Users of a window cleaning robot pull the cloth off each turning pad to wash it. This ring carries the cloth and clicks onto the pad's drive wheel by hand. Heights count from the glass. The cloth is 3 mm thick, may reach 145 mm across and wraps round the ring's edge, with a 2 mm elastic in its hem. The wheel has twelve equal slots, 6.8 mm wide, between radius 46.7 and a skirt of 49 mm inside radius. The skirt is 2 mm thick and ends at 9 mm, the slots' track is at 13.4 mm, and the wheel's top is at 16 mm. The robot's floor passes above the slots at 19.8 mm. Torque reaches 2.42 N m, and vacuum inside the ring presses it on the glass with up to 45 N, so the cloth must also seal. Production is 120,000 a year.

Holding and driving are separate jobs here, so the ring has two kinds of finger. Six stiff dogs, 6.5 mm wide, take the torque: 2.42 N m at radius 48 mm is 8.4 N each. Six springy tabs between them have barbs that catch 0.5 mm behind the wheel's edge. A 45° back face lets them go by hand.

All fingers are pointed and 30° apart, so any finger finds any slot. The dogs end at 18.4 mm, 1.4 mm under the floor.

The ring is 139 mm across, which with the cloth makes 145 mm. A flat land from radius 59 to 66.5 mm presses the cloth on the glass and seals. Everything inside it stands 1 mm clear of the cloth, except 24 small points that sink 0.5 mm into the pile and drive it. A low fence keeps the elastic away from the skirt.

Moulded ABS gives the tabs their spring. The barbs point inward over the ring's open bore, so the mould needs no lifters.

CAD program (build123d, mm):

```python
"""Cleaning ring."""

import functools
import math
from build123d import *

DRAFT = 1
SLOPE = math.tan(math.radians(DRAFT))
PAD_R, CLOTH = 72.5, 3
RING_T = 6
RING_R, RING_TOP = PAD_R - CLOTH, CLOTH + RING_T
COLLAR_R, COLLAR_T, COLLAR_Z = 47, 1.8, 13.1
COLLAR_FOOT = CLOTH + 1  # collar and ribs stand clear of the cloth, so that the land alone presses on it
LAND_R, RING_SKIN = 59, 1.4  # a flat land from here to the rim seals and wipes
TOOTH_R, TOOTH_H = 54, 0.5  # a point on each rib sinks into the pile and drives the cloth
TABS, TAB_W, TAB_T, BARB, RING_RIBS = 6, 6, 1.2, 0.8, 24
DOG_W, DOG_TIP, DOG_TOP = 6.5, 1.3, 18.4  # a pointed dog between each two tabs finds a slot and takes the torque
FENCE, FENCE_Z = (51.6, 53), 12.6  # keeps the elastic off the face that seals on the wheel
WHEEL_TOP = 16
WHEEL_RIBS = 12


def section(points, plane=Plane.XZ):
    """A closed outline; a third number rounds that corner."""
    with BuildSketch(plane) as sketch:
        Polygon(*[p[:2] for p in points], align=None)
        for x, y, r in (p for p in points if len(p) == 3):
            fillet(sketch.vertices().sort_by_distance((x, y))[0], r)
    return sketch.sketch


def turned(points, arc=360):
    """An (r, z) outline revolved about Z."""
    with BuildPart() as part:
        revolve(section(points, Plane.XZ.rotated((0, 0, -arc / 2 if arc < 360 else 0))), Axis.Z, arc)
    return part.part


def prism(sketch, z0, z1, taper=0):
    """A plan outline from z0 to z1, narrowing by the taper."""
    with BuildPart() as part:
        root = Plane((0, 0, z0), z_dir=(0, 0, z1 - z0))
        extrude(sketch.moved(Pos(0, 0, z0)), abs(z1 - z0), dir=root.z_dir)
        if taper:
            draft(part.faces().filter_by(Axis.Z, reverse=True), root, taper)
    return part.part


def rounded(w, h, r=0):
    with BuildSketch() as sketch:
        RectangleRounded(w, h, r) if r else Rectangle(w, h)
    return sketch.sketch


def rib(a, b, t, root, tip):
    """A drafted rib from a to b in plan, t thick at its root."""
    along = Vector(b) - Vector(a)
    place = Location((Vector(a) + Vector(b)) / 2, (0, 0, math.degrees(math.atan2(along.Y, along.X))))
    return prism(place * rounded(along.length, t), root, tip, 0.7 if abs(tip - root) > 3 else 0)


TAB_ANGLE = 180 / WHEEL_RIBS


def across(half, r0, r1):
    """A symmetric (y, z) outline, given by its right half, carried along X from r0 to r1."""
    with BuildPart() as part:
        extrude(section(half + [(-y, z) for y, z in half[::-1]], Plane.YZ.offset(r0)), r1 - r0, dir=(1, 0, 0))
    return part.part


def ring_bore(z):
    return COLLAR_R + (WHEEL_TOP - z) * SLOPE


def pointed(profile, width, root, top):
    """A finger of the ring's collar with this (r, z) section, its tip drawn to a point."""
    shoulder = top - (DOG_TOP - WHEEL_TOP) * (width - DOG_TIP) / (DOG_W - DOG_TIP)
    with BuildPart() as finger:
        add(turned(profile, 12))
        add(across([(width / 2 + (shoulder - root) * SLOPE, root), (width / 2, shoulder), (DOG_TIP / 2, top)], COLLAR_R - 3, COLLAR_R + 3), mode=Mode.INTERSECT)
    return finger.part


@functools.cache
def make_cleaning_ring():
    edge, skin_z, outer, trough = RING_T / 2 - 0.05, RING_TOP - RING_SKIN, COLLAR_R + COLLAR_T, RING_R - 3.2
    step, land_top, tab_top = LAND_R - 1, CLOTH + RING_SKIN, DOG_TOP - 0.2
    dog = pointed([(ring_bore(COLLAR_Z), COLLAR_Z), (outer, COLLAR_Z), (outer - 0.07, DOG_TOP - 1.2), (outer - 0.7, DOG_TOP), (COLLAR_R + 0.45, DOG_TOP), (COLLAR_R + 0.12, DOG_TOP - 0.8)], DOG_W, COLLAR_Z, DOG_TOP)
    # snap tabs, each between two slits, with a 37 degree lead-in and a 45 degree release
    tab = pointed([(ring_bore(RING_TOP), RING_TOP), (COLLAR_R + TAB_T + 0.15, RING_TOP), (COLLAR_R + TAB_T - 0.05, tab_top - 0.8), (COLLAR_R + TAB_T - 0.4, tab_top), (COLLAR_R + 0.2, tab_top),
                   (COLLAR_R - BARB, WHEEL_TOP + 0.9), (COLLAR_R - BARB, WHEEL_TOP + BARB - 0.2), (ring_bore(WHEEL_TOP - 0.2), WHEEL_TOP - 0.2)], TAB_W, RING_TOP, tab_top)
    with BuildPart() as tooth:
        extrude(section([(TOOTH_R - 2, COLLAR_FOOT), (TOOTH_R - 0.3, CLOTH - TOOTH_H), (TOOTH_R + 0.3, CLOTH - TOOTH_H), (TOOTH_R + 2, COLLAR_FOOT)]), 0.55, both=True)
    with BuildPart() as ring:
        add(turned([(ring_bore(COLLAR_FOOT), COLLAR_FOOT), (outer + 0.1, COLLAR_FOOT), (outer + 0.2, skin_z), (step - 0.1, skin_z), (step, CLOTH, 1), (RING_R, CLOTH, edge), (RING_R, RING_TOP, edge),
                    (trough, RING_TOP), (trough - 0.1, land_top, 0.5), (step + RING_SKIN + 0.1, land_top, 0.5), (step + RING_SKIN, RING_TOP),
                    (FENCE[1], RING_TOP), (FENCE[1] - 0.07, FENCE_Z), (FENCE[0] + 0.7, FENCE_Z), (FENCE[0] + 0.05, FENCE_Z - 0.9), (FENCE[0], RING_TOP),
                    (outer + 0.08, RING_TOP), (outer, COLLAR_Z), (ring_bore(COLLAR_Z), COLLAR_Z)]))
        with PolarLocations(0, RING_RIBS):
            add(rib((outer - 0.5, 0), (step + 0.5, 0), 1.3, skin_z, COLLAR_FOOT))
            add(tooth.part)
        with PolarLocations(0, RING_RIBS // 2):
            add(rib((step + 1, 0), (trough + 0.5, 0), 1.2, land_top - 0.2, RING_TOP - 0.3))
        with PolarLocations(0, TABS, TAB_ANGLE):
            add(prism(Pos(COLLAR_R + 1, 0) * rounded(4, TAB_W + 3.4), COLLAR_Z, RING_TOP, DRAFT), mode=Mode.SUBTRACT)
            add(tab)
        with PolarLocations(0, TABS, -TAB_ANGLE):
            add(dog)
    return ring.part


result = make_cleaning_ring()
```
